Datum is the centre of the underside, x forward, z up, in mm: this fixed housing carries a palletizing arm's swivel drive and takes in its cables, standing on a steel plate with M20 threads at (±200, ±160) and (±115, ±192.5) and 12 mm dowels at (±195, 195). On top, at z = 180, sits a 356 mm flange with a 250 mm spigot, twelve M12 screws on a 332 mm circle from 20° and a 10 mm pin at 5°; a connector panel 276 by 209 closes the rear at x = -376, a hatch cover 132 by 176 is centred at (-306, -150, 110), and a 100 mm cable seal at z = 76 keeps water from the connectors. A stop lever pivots on a 20 mm screw at (-300, 0), z = 228, between 57 mm rings at (-246, ±67) that push with up to 120 kN; a 6 mm pin through the arm's turning part drops in at (-217, -30), z = 228, to find the swivel's zero; tipping reaches 12.5 kN m, splashes occur, and 400 are made yearly.

A drum, a box and thick stop abutments in one piece call for a sand casting. Grey iron is cheap, and its weight does no harm at the bottom of an arm.

The drum's walls are about 16 to 18 mm thick. As a whole ring of 176 mm mean radius it would see 12.5 kN m / 1.56 million mm³ = 8 MPa. The cable way opens its rear, so I reckon with twice that, which is still low. Four ribs tie the drum to the foot, which is 455 mm square and 34 mm thick, or 32 under the screws.

One core forms both rooms. Its halves join through the cable seal's hole, so the wall between drum and box is cast in place.

Behind each stop ring stands an abutment 20 mm high with a milled cradle, so the ring pushes on iron and not on its screw. The pivot has a bored seat 19 mm deep, which takes the side load off the thread. Underside, top, panel face and hatch face are machined.

The model, in build123d:

```python
"""Base."""

import math
from dataclasses import dataclass
from functools import cache
from build123d import *

STOCK = 3  # on cast faces that are machined
DRAFT = 1.5
SPOT_FACE = 2
BUFFER = (57, 14)
BUFFER_L = 20
BUFFER_SCREW = 5
CRADLE = 13
PITCH = {3: 0.5, 4: 0.7, 5: 0.8, 6: 1, 8: 1.25, 10: 1.5, 12: 1.75, 16: 2, 20: 2.5}
TAP_DRILL = {3: 2.5, 4: 3.3, 5: 4.2, 6: 5, 8: 6.8, 10: 8.5, 12: 10.2, 16: 14, 20: 17.5}
CLEAR = {3: 3.4, 4: 4.5, 5: 5.5, 6: 6.6, 8: 9, 10: 11, 12: 13.5, 16: 17.5, 20: 22}
ADD, CUT = Mode.ADD, Mode.SUBTRACT


def way(axis):
    return Vector(*[int(axis[0] + "1") * (axis[1] == k) for k in "XYZ"])


def point(axis, level, spot=(0, 0)):
    """The point at that level along the axis; a spot holds the two other coordinates, in the order x, y, z."""
    k = "XYZ".index(axis[-1])
    return Vector(*spot[:k], level, *spot[k:])


def on(axis, level, spot=(0, 0), turn=0):
    """A place whose z points along the axis."""
    return Plane(point(axis, level, spot), (0, 1, 0) if axis[1] == "X" else (1, 0, 0), way(axis)).location * Rot(0, 0, turn)


def polar(r, angle, centre=(0, 0)):
    return centre[0] + r * math.cos(math.radians(angle)), centre[1] + r * math.sin(math.radians(angle))


def ring(d, angles, centre=(0, 0), start=0):
    """Spots on a bolt circle: a count, evenly spaced, or a list of angles."""
    angles = [360 * k / angles for k in range(angles)] if isinstance(angles, int) else angles
    return tuple(polar(d / 2, start + a, centre) for a in angles)


def four(u, v, centre=(0, 0)):
    return tuple((centre[0] + a * u, centre[1] + b * v) for a, b in ((1, 1), (-1, 1), (-1, -1), (1, -1)))


def outline(corners):
    """A sketch through corners (u, v) or (u, v, radius)."""
    ends, edges = [], []
    for k, c in enumerate(corners):
        a, p, b = (Vector(*q[:2]) for q in (corners[k - 1], c, corners[(k + 1) % len(corners)]))
        if len(c) < 3 or not c[2]:
            ends.append((p, p))
            continue
        back, ahead = (a - p).normalized(), (b - p).normalized()
        half = math.acos(back.dot(ahead)) / 2
        ends.append((p + back * (c[2] / math.tan(half)), p + ahead * (c[2] / math.tan(half))))
        edges.append(Edge.make_three_point_arc(ends[-1][0], p + (back + ahead).normalized() * (c[2] / math.sin(half) - c[2]), ends[-1][1]))
    edges += [Edge.make_line(a[1], b[0]) for a, b in zip(ends, ends[1:] + ends[:1]) if (a[1] - b[0]).length > 1e-6]
    return Face(Wire.combine(edges, 1e-5)[0])


def rect(u0, u1, v0, v1, r=0):
    return outline([(u0, v0, r), (u1, v0, r), (u1, v1, r), (u0, v1, r)])


def disc(d, spot=(0, 0)):
    return Face(Wire.make_circle(d / 2, Plane((*spot, 0))))


def laid_at(sketch, axis, level):
    """The sketch moved to that level; its u and v become a spot's two coordinates."""
    return {"X": Plane.YZ.offset(level), "Y": Plane.XZ.offset(-level), "Z": Plane.XY.offset(level)}[axis[-1]] * sketch


def pad(sketch, axis, start, end, taper=0, mode=ADD):
    """Extrudes a sketch from one level to another; with taper it narrows on the way."""
    face, along = laid_at(sketch, axis, start), point(axis, end - start)
    face = face if face.normal_at().dot(along) > 0 else -face
    return extrude(face, along.length, dir=along.normalized(), taper=taper, mode=mode)


def spin(profile, axis="Z", spot=(0, 0), mode=ADD):
    """Revolves a half section of corners (radius, level)."""
    plane = {"X": Plane.YX, "Y": Plane.XY, "Z": Plane.XZ}[axis[-1]]
    return revolve(Pos(point(axis, 0, spot)) * (plane * outline(profile)), Axis(point(axis, 0, spot), point(axis, 1)), mode=mode)


def plug(profile, place):
    return Solid.revolve(Plane.XZ * outline(profile), 360, Axis.Z).moved(place)


@dataclass(frozen=True)
class Holes:
    """Drilled holes in the face that looks along axis. thread: tapped so deep; sink: a counterbore's diameter and depth; over: metal that stands above the face."""
    axis: str
    level: float
    spots: tuple
    d: float
    depth: float
    thread: float = 0
    through: bool = False
    sink: tuple = None
    ream: bool = False
    over: float = 0

    def solids(self):
        r = (TAP_DRILL[self.d] if self.thread else self.d) / 2
        steps = [(0, self.over), (self.sink[0] / 2, self.over), (self.sink[0] / 2, -self.sink[1]), (self.d / 2, -self.sink[1])] if self.sink else [(0, self.over), (self.d / 2, self.over)]
        if 0 < self.thread < self.depth:
            steps += [(self.d / 2, -self.thread), (r, -self.thread)]
        r = self.d / 2 if self.thread >= self.depth else r
        steps += [(r, -self.depth), (0, -self.depth - (0 if self.through else r * math.tan(math.radians(20))))]
        return [plug(steps, on(self.axis, self.level, s)) for s in self.spots]

    def threads(self, pitch=None):
        return [{"male": False, "d": self.d, "pitch": pitch or PITCH[self.d], "from": list(point(self.axis, self.level, s)), "to": list(point(self.axis, self.level, s) - way(self.axis) * self.thread)} for s in self.spots]


def tapped(axis, level, spots, size, thread, through=0, **more):
    return Holes(axis, level, tuple(spots), size, through or thread + 3 * PITCH[size], thread, bool(through), **more)


def clear(axis, level, spots, size, depth, **more):
    return Holes(axis, level, tuple(spots), CLEAR[size], depth, through=True, **more)


@dataclass(frozen=True)
class Seat:
    """A round recess from level, depth deep. cored: the hole that is there before; fit: finished to H7; lead: its chamfer; boss: what stays standing in its middle."""
    axis: str
    level: float
    spot: tuple
    d: float
    depth: float
    cored: float = 0
    fit: bool = False
    lead: float = 0
    boss: float = 0

    def solids(self):
        r, b, c = self.d / 2, self.boss / 2, self.lead
        if b:
            return [plug([(b - c, 0), (r, 0), (r, -self.depth), (b, -self.depth), *([(b, -c)] if c else [])], on(self.axis, self.level, self.spot))]
        return [plug([(0, 0), (r + c, 0), *([(r, -c)] if c else []), (r, -self.depth), (0, -self.depth)], on(self.axis, self.level, self.spot))]


@dataclass(frozen=True)
class Flat:
    """A face milled at level over a rectangle (u0, u1, v0, v1) or a ring (spot, diameter, diameter of the hole in it)."""
    axis: str
    level: float
    area: tuple
    stock: float = STOCK

    def solids(self):
        sketch = rect(*self.area) if len(self.area) == 4 else disc(self.area[1], self.area[0])
        return [Solid.extrude(laid_at(sketch, self.axis, self.level), way(self.axis) * (self.stock + 1))]


@dataclass(frozen=True)
class Pocket:
    """A milled pocket with the outline of a sketch."""
    axis: str
    level: float
    sketch: Face
    depth: float

    def solids(self):
        return [Solid.extrude(laid_at(self.sketch, self.axis, self.level), way(self.axis) * -self.depth)]


@dataclass(frozen=True)
class Stop:
    """A buffer ring on the face at level. It is struck along heading and bears in a cradle; a screw through its back only keeps it there."""
    axis: str
    level: float
    spot: tuple
    heading: float
    size: tuple

    def ahead(self, distance):
        return polar(distance, self.heading, self.spot)

    @property
    def place(self):
        return on(self.axis, self.level, self.spot, self.heading)

    @property
    def cradle(self):
        return Seat(self.axis, self.level + int(self.axis[0] + "1") * BUFFER_L, self.ahead(0.2 - CRADLE / 2), self.size[0] + CRADLE, BUFFER_L)

    @property
    def thread(self):
        return tapped(self.axis, self.level, [self.ahead((self.size[0] - self.size[1]) / 2)], BUFFER_SCREW, 12)


def blend(casting, r):
    """Rounds the joint between the last feature and the rest."""
    fillet(casting.edges(Select.NEW), r)


def machine(*features):
    for feature in features:
        add(feature.solids(), mode=CUT, clean=False)


FOOT, FOOT_T = 455, 32
FOOT_BOLTS = four(200, 160) + four(115, 192.5)  # the arm family's foot: eight 22 mm holes, 400 x 320 and 230 x 385
FOOT_DOWELS = ((195, 195), (-195, 195))
BASE_H, BASE_BORE = 180, 250
BOX_W, BOX_H, BOX_FRONT, BOX_BACK = 280, 215, -205, -376
PANEL_SCREWS = tuple((y, z) for y in (-126, 0, 126) for z in (13, 106, 200) if y or z != 106)
HATCH_Y, HATCH_AT, HATCH, HATCH_LAND = -150, (-306, 110), (88, 132), 22
HATCH_SCREWS = tuple((HATCH_AT[0] + u * (HATCH[0] + HATCH_LAND) / 2, HATCH_AT[1] + v * (HATCH[1] + HATCH_LAND) / 2) for u in (-1, 1) for v in (-1, 0, 1))
SWIVEL_BOLTS = ring(332, 12, start=20)
FLANGE_PIN = polar(166, 5)
WALL_REAR, TRANSIT_Z, TRANSIT_D, TRANSIT_L = BOX_FRONT - 12, 76, 100, 38
STOP_PAD_Z = 228
LEVER_AT = (-300, 0)
LEVER_W = 30
LEVER_SWING = 21
PIVOT_D = 20
PIVOT_SUNK, CRUSH_SWING = 19, 20  # the pivot's shoulder stands in a bored seat; the lever swings so much further while a ring is crushed
LEVER_STOPS = [Stop("+Z", STOP_PAD_Z, polar((LEVER_W + BUFFER[0]) / 2, s * (LEVER_SWING + 90), polar(75, s * LEVER_SWING, LEVER_AT)), s * (LEVER_SWING + CRUSH_SWING / 2 + 90), BUFFER) for s in (1, -1)]
STOP_PAD = [(-330, -26, 14), (-310, -130, 14), (-234, -130, 14), (-208, -56, 12), (-208, 56, 12), (-234, 130, 14), (-310, 130, 14), (-330, 26, 14)]
S_ABUTMENT = [(-305, 66, 6), (-262, 66), (-227, 88, 4), (-239, 126, 11), (-305, 126, 11)]
S_ZERO = (-217, -30)  # a pin through the arm's turning part drops into the base here when the swivel is at zero
BASE_UNDER = [Flat("-Z", 0, (BOX_BACK - 10, FOOT / 2 + 4, -FOOT / 2 - 4, FOOT / 2 + 4)),
              Pocket("-Z", 0, rect(186, 245, -112, 112, 14), 12),
              Holes("-Z", 0, FOOT_DOWELS, 12, FOOT_T + SPOT_FACE, through=True, ream=True)]
BASE_TOP = [Flat("+Z", STOP_PAD_Z, (-334, -204, -62, 62)), *[stop.cradle for stop in LEVER_STOPS],
            Seat("+Z", STOP_PAD_Z, LEVER_AT, PIVOT_D, PIVOT_SUNK, fit=True, lead=0.5), tapped("+Z", STOP_PAD_Z - PIVOT_SUNK, [LEVER_AT], 16, 26), Holes("+Z", STOP_PAD_Z, (S_ZERO,), 6, 10, ream=True),
            Flat("+Z", BASE_H, ((0, 0), 372, 240)),
            Seat("+Z", BASE_H, (0, 0), BASE_BORE, 8, cored=240, fit=True, lead=1),
            tapped("+Z", BASE_H, SWIVEL_BOLTS, 12, 26), Holes("+Z", BASE_H, (FLANGE_PIN,), 10, 16, ream=True),
            clear("+Z", FOOT_T + SPOT_FACE, FOOT_BOLTS, 20, FOOT_T + SPOT_FACE, sink=(38, SPOT_FACE), over=4)]
BASE_REAR = [Flat("-X", BOX_BACK, (-BOX_W / 2 - 8, BOX_W / 2 + 8, -4, BOX_H + 4)), tapped("-X", BOX_BACK, PANEL_SCREWS, 6, 14)]


def hatch_area(land=0):
    return tuple(middle + s * (size / 2 + land) for middle, size in zip(HATCH_AT, HATCH) for s in (-1, 1))


BASE_HATCH = [Flat("-Y", HATCH_Y, hatch_area(HATCH_LAND + 2)), tapped("-Y", HATCH_Y, HATCH_SCREWS, 6, 14)]
BASE_JIG = [stop.thread for stop in LEVER_STOPS]


@cache
def base_skin():
    h = FOOT / 2
    corner = [(h - 14, 84, 20), (h, 104, 20), (h, h - 30, 25), (h - 30, h, 25), (88, h, 20), (68, h - 14, 20)]
    plan = [c for a, b, step in ((1, 1, 1), (-1, 1, -1), (-1, -1, 1), (1, -1, -1)) for c in [(a * x, b * y, r) for x, y, r in corner[::step]]]
    with BuildPart() as base:
        spin([(0, 10), (195, 10), (182, 146), (180, 150), (179, BASE_H + STOCK), (0, BASE_H + STOCK)])
        with BuildPart(mode=Mode.PRIVATE) as rib:
            with BuildSketch(Plane.XY.offset(20)):
                add(rect(150, 219, -11, 11, 8))
            with BuildSketch(Plane.XY.offset(138)):
                add(rect(150, 195, -7.5, 7.5, 6))
            loft()
        with PolarLocations(0, 4, 45):
            add(rib.part)
        blend(base, 6)
        with BuildPart(mode=Mode.PRIVATE) as foot:
            pad(outline(plan), "Z", -STOCK, FOOT_T + SPOT_FACE, DRAFT)
            fillet(foot.edges().group_by(Axis.Z)[-1], 3)
        add(foot.part)
        blend(base, 5)
        with BuildPart(mode=Mode.PRIVATE) as box:
            pad(rect(BOX_BACK - 30, BOX_FRONT + 5, -BOX_W / 2 - 3, BOX_W / 2 + 3, 12), "Z", -STOCK, BOX_H, 1)
            fillet(box.edges().group_by(Axis.Z)[-1], 6)
            pad(rect(BOX_FRONT - 30, -90, -BOX_W / 2 + 1, BOX_W / 2 - 1, 12), "Z", -STOCK, 172, 1)
            split(bisect_by=Plane.YZ.offset(BOX_BACK - STOCK))
        add(box.part)
        pad(rect(*hatch_area(HATCH_LAND + 1), 12), "Y", 8 - BOX_W / 2, HATCH_Y - STOCK)
        pad(outline(STOP_PAD), "Z", BOX_H - 6, STOP_PAD_Z + STOCK, 3)
        for s in (1, -1):
            pad(outline([(x, s * y, *r) for x, y, *r in S_ABUTMENT[::s]]), "Z", STOP_PAD_Z, STOP_PAD_Z + BUFFER_L, 3)
    return base.part


@cache
def base_cores():
    with BuildPart() as core:
        spin([(0, -40), (162, -40), (166, -STOCK), (176, 20, 10), (168, 128, 10), (150, 148, 10), (120, 152), (120, BASE_H + 5), (116, BASE_H + 40), (0, BASE_H + 40)])
        pad(rect(-126, 126, 14, 158, 14), "X", -60, BOX_FRONT + 2)
        pad(rect(-128, 128, 14, BOX_H - 12, 14), "X", WALL_REAR, BOX_BACK + 22)
        boss = TRANSIT_D / 2 + 12
        pad(outline([(-boss, 10), (boss, 10), (boss, TRANSIT_Z + boss, 56), (-boss, TRANSIT_Z + boss, 56)]), "X", WALL_REAR, WALL_REAR + TRANSIT_L, mode=CUT)
        pad(disc(TRANSIT_D, (0, TRANSIT_Z)), "X", WALL_REAR - 5, WALL_REAR + TRANSIT_L + 5)
        spin([(0, STOP_PAD_Z - 60), (20, STOP_PAD_Z - 60, 8), (24, BOX_H), (0, BOX_H)], "Z", LEVER_AT, CUT)
        pad(rect(-114, 114, 26, BOX_H - 28, 12), "X", BOX_BACK + 23, BOX_BACK - 10)
        pad(rect(*hatch_area(), 12), "Y", -120, HATCH_Y - 10)
        with BuildPart(mode=Mode.PRIVATE) as rear_print:
            pad(rect(BOX_BACK - 60, BOX_BACK + 20, -BOX_W / 2 - 12, BOX_W / 2 + 12, 10), "Z", -STOCK, BOX_H + 8, DRAFT)
            pad(rect(BOX_BACK - 20, -FOOT / 2 - 1, HATCH_Y - 40, 14 - BOX_W / 2, 10), "Z", -STOCK, BOX_H + 8, DRAFT)
            add(base_skin(), mode=CUT)
        add(rear_print.part)
    return [core.part]


@cache
def make_base():
    with BuildPart() as base:
        add(base_skin())
        add(base_cores(), mode=CUT)
        machine(*BASE_UNDER, *BASE_TOP, *BASE_REAR, *BASE_HATCH, *BASE_JIG)
    return base.part


result = make_base()
```
